We need a pin that joins lid and base of an outdoor plastic box; two per box, 100,000 a year. It goes in from the outer end and must stay in for years of rain, yet come out if a lid has to be replaced.

Measured inward from the outer face of the outermost lid rib, it passes these plates, each about 3 mm thick. Lid ribs, bored 4.3 mm, start at 0, 17.5 and 35 mm. Base knuckles, bored 4.05 mm, start at 3.3, 14.2, 20.8 and 31.7 mm. The next rib, unbored, stands at 52.5 mm. The lid turns 140 degrees on the pin. The gasket loads each pin with about 43 N across its axis when the box is shut.

The pin has to be fast in the base and free in the lid. It is 4 mm stainless 304 wire, cut to 46 mm, with 0.4 mm chamfers to lead it through seven holes. Strength is no issue: 43 N over 12.6 mm² is 3.4 MPa in shear.

A knurl near the outer end holds it. Its crests stand at 4.25 mm, so they pass the first lid rib's 4.3 mm hole and bite in the 4.05 mm hole of the knuckle behind. Only that knuckle grips, so the plain shank slides through the rest and the pin is driven hard for the last few millimetres only.

The inner end stands 8 mm beyond the last rib. There it can be prised or tapped back out, with 6.5 mm still free to the next rib.

The model, in CadQuery:

```python
"""Hinge pin; origin at its inner end, Z toward its outer end, which sits flush with the outermost lid rib."""

import cadquery as cq

KNURL = 0.13  # a pin's knurl is drawn at its mean size; its crests stand 0.25 over the pin
HINGE_PIN_D = 4
HINGE_PIN_L = 46
HINGE_KNURL = (HINGE_PIN_L - 9, HINGE_PIN_L - 3.3)

d = HINGE_PIN_D
length = HINGE_PIN_L
knurl = HINGE_KNURL

pin = cq.Workplane("XY").circle(d / 2).extrude(length).edges("%CIRCLE").chamfer(d / 10)
band = cq.Workplane("XY", origin=(0, 0, knurl[0])).circle((d + KNURL) / 2).extrude(knurl[1] - knurl[0])

result = pin.union(band)
```
